A drone's granule hopper has a sloping floor and needs something level to stand on at each side, so that it can be lifted off by hand for cleaning.

Datum: the middle of the hopper's outlet, at the height of the flat support plate. x points outward, y fore and aft.

- The hopper is HDPE. Its underside rises outward at 35°, from 7.5 mm above the plate at x = 104 to 40 mm at x = 151.
- The plate is flat from x = 97 to 153, but beyond y = ±65 it ends at x = 146. It has M5 nuts at x = 134, y = ±86 for thumb screws with 20 mm heads.
- Each side carries half of a 12 kg load. A 3 g landing puts about 200 N on it.
- Fertiliser dust, rain and hosing down; no water may stay in it once the hopper is lifted off.
- We need 4,000 a year, two per hopper.

The hopper is HDPE, and HDPE welds soundly only to itself, so the foot is HDPE too and is joined by hot gas. That avoids drilling the hopper.

The shape is an open wedge, 47 mm wide and 144 mm long. Its top edges follow the 35° floor and give a weld line all round. The walls are 3.5 mm thick at the plate, and the draft thins the outer one to 2.7 mm at its top. The landing load passes down the walls in compression, where 200 N is little.

A tab at each end, 24 mm wide and 4 mm thick, puts the thumb screws at y = ±86, clear of the walls so that fingers can reach them. The outer corners are rounded to 24 mm. Between its walls the wedge has no sole, so it empties when the hopper is lifted off the plate. The weld shuts its top all round, and a single hole under about 10 mm in a sole would let no air in past the water, so most of the water would stay; a larger window would still leave puddles on the level ledge round it. The tabs therefore hang on the end walls alone. A jolt that pulls the full hopper upward with its own weight, 118 N on four screws, loads the front two most, as the hopper reaches further forward of its outlet than back, and the middle of its load lies about 40 mm forward. Each front screw takes 118 N / 2 x (86 + 40) / 172, about 43 N, and bends its tab's root with 43 N x 15 mm. On 24 mm of a 3.5 mm wall that is 13 MPa, and HDPE yields at about 25 MPa. Being open at the top and the bottom, the foot drops from a simple two-part mould without slides.

CAD program (FreeCAD, mm):

```python
"""Hopper foot. An open wedge with two tabs, welded under the hopper's floor. The support plate's top is at z = 290."""

import math
import FreeCAD as App
import Part
from FreeCAD import Vector

CLEAR = {2.5: 2.9, 3: 3.4, 4: 4.5, 5: 5.5, 6: 6.6}
BEAM_Z = 240
BEAM_H = 96
BEAM_TOP = BEAM_Z + BEAM_H / 2
CRADLE_T = 2
HOPPER_LOW, HOPPER_WALL, HOPPER_SLOPE = BEAM_TOP + CRADLE_T, 2.5, 35  # the floor falls so steeply from all sides; it holds 10.8 litres
HOPPER_WAIST = (345, -90, 231, 156, 112, 92, 28)
HOPPER_ROWS = [HOPPER_WAIST, (376, -89, 230, 155, 111, 91, 28), (400, -87, 228, 120, 90, 82, 28), (434, -82, 222, 92, 68, 66, 26), (442, -73, 213, 80, 60, 58, 24)]
THROAT_Z, THROAT_HALF, THROAT_R = (242, 252), (51, 39), 10
HOPPER_FOOT_X, HOPPER_FOOT_L, HOPPER_FOOT_T, HOPPER_SCREW = (104, 151), 144, 4, (134, 86)  # the screws: across, and fore and aft of the throat


def rounded(xs, ys, radii, z):
    """A wire round a rectangle at height z, with one corner radius at the low x and one at the high x."""
    (x0, x1), (y0, y1), (r0, r1) = xs, ys, radii
    corners = []
    for x, y, r, sx, sy in ((x0, y0, r0, 1, 1), (x1, y0, r1, -1, 1), (x1, y1, r1, -1, -1), (x0, y1, r0, 1, -1)):
        nook = r * (1 - math.sqrt(0.5))
        corner = [Vector(x, y + sy * r, z), Vector(x + sx * nook, y + sy * nook, z), Vector(x + sx * r, y, z)]
        corners.append(corner if sx == sy else corner[::-1])
    edges = []
    for corner, following in zip(corners, corners[1:] + corners[:1]):
        edges.append(Part.Arc(*corner).toShape())
        edges.append(Part.LineSegment(corner[-1], following[0]).toShape())
    return Part.Wire(edges)


def about(size, middle=0):
    return middle - size / 2, middle + size / 2


def slope(angle):
    return math.tan(math.radians(angle))


def prism(xs, ys, radii, z0, z1, draft):
    """A rounded block from z0 up to z1, narrowing on the way by the draft."""
    d = (z1 - z0) * slope(draft)
    near = rounded(xs, ys, radii, z0)
    far = rounded((xs[0] + d, xs[1] - d), (ys[0] + d, ys[1] - d), [r - d for r in radii], z1)
    return Part.makeLoft([near, far], True, True)


HOPPER_SCREWS = [(HOPPER_SCREW[0], way * HOPPER_SCREW[1]) for way in (1, -1)]
HOPPER_TOP = HOPPER_ROWS[-1][0]


def hopper_floor():
    """The cone that rises from the throat, about the throat's middle."""
    return prism(about(2 * THROAT_HALF[1]), about(2 * THROAT_HALF[0]), (THROAT_R, THROAT_R), THROAT_Z[1], HOPPER_TOP + 1, HOPPER_SLOPE - 90)


(inner, outer), tab_top = HOPPER_FOOT_X, HOPPER_LOW + HOPPER_FOOT_T

tabs = prism(about(24, HOPPER_SCREW[0]), about(2 * HOPPER_SCREW[1] + 22), (10, 10), HOPPER_LOW, tab_top, 3)
wedge = prism((inner, outer), about(HOPPER_FOOT_L), (6, 24), HOPPER_LOW, HOPPER_WAIST[0], 0.6)
foot = tabs.fuse(wedge).removeSplitter()

# the hollow goes right through, so that no water stays
wall = HOPPER_WALL + 1
hollow = prism((inner + wall, outer - wall), about(HOPPER_FOOT_L - 2 * wall), (6 - wall, 24 - wall), HOPPER_LOW, HOPPER_WAIST[0], -0.6)
foot = foot.cut(hollow)
foot = foot.cut(hopper_floor())

for x, y in HOPPER_SCREWS:
    r = CLEAR[5] / 2
    foot = foot.cut(Part.makeCone(r, r + HOPPER_FOOT_T * slope(1), HOPPER_FOOT_T, Vector(x, y, HOPPER_LOW)))

result = foot.removeSplitter()
Part.show(result)
```
